A small photoelectric sensor looks across a conveyor belt for plant pots. This part holds it at the belt's edge.

Datum: the middle of the slot in the conveyor's side profile, on the profile's outer face; x along the belt, z up.
- The slot takes M6 nuts anywhere along its length. The profile's face runs from z -17 to +23.
- The belt's top is at z 25.
- The sensor's body is 23 x 34 mm and 14 mm deep. It must stand on the belt's side of the face plane, from x -22 to 1 and from z 27 to 61.
- Its two M3 threads, 7 mm deep, open toward the outside at x -4, z 31.5 and 56.5. Its 4 mm lead leaves the same face at x -17.5, z 34.
- The sensor weighs 20 g, but pots and hands will knock it. Its place along the belt is set on site.

100 a year.

The sensor's threads face outward, in the same plane as the profile's face. So one flat plate can lie on the profile and rise past it, with the sensor screwed on behind. No bend is needed.

It is 4 mm 6061 aluminium, 26 x 80 mm. The thickness is for knocks, since 20 g asks for nothing. An M3 x 10 screw then enters the sensor by 6 of its 7 mm. The plate runs from the profile's lower edge to 2 mm above the sensor, and so shields more than half of its back. Its edge at x -13 clears the sensor's lead by 2.5 mm.

One 6.6 mm hole takes the M6 screw. Loosened, it lets the plate slide along the slot to set the sensor's place.

The outline and that hole are laser-cut. The two 3.4 mm holes are drilled in a jig. Anodising keeps it clean in damp compost.

CAD program (CadQuery, mm):

```python
"""Sensor plate, drawn lying flat: y here is the brief's z, and z points outward from the profile's face."""

import cadquery as cq

SENSOR_Z = 44
SENSOR_OFF = -9
SENSOR_PITCH = 25
SENSOR_PLATE_W = 26
TAPPED_T = 4
CLEAR = {3: 3.4, 4: 4.5, 5: 5.5, 6: 6.6, 8: 9, 10: 11}

SENSOR_SCREWS = [(SENSOR_OFF + 5, SENSOR_Z + s * SENSOR_PITCH / 2) for s in (-1, 1)]


def sheet_sensor_plate():
    y0, y1 = -17, SENSOR_Z + 19
    return (
        cq.Workplane("XY")
        .center(0, (y0 + y1) / 2)
        .rect(SENSOR_PLATE_W, y1 - y0)
        .extrude(TAPPED_T)
        .edges("|Z")
        .fillet(3)
        .faces(">Z")
        .workplane(origin=(0, 0, 0))
        .hole(CLEAR[6])
        .faces(">Z")
        .workplane(origin=(0, 0, 0))
        .pushPoints(SENSOR_SCREWS)
        .hole(CLEAR[3])
    )


result = sheet_sensor_plate()
```
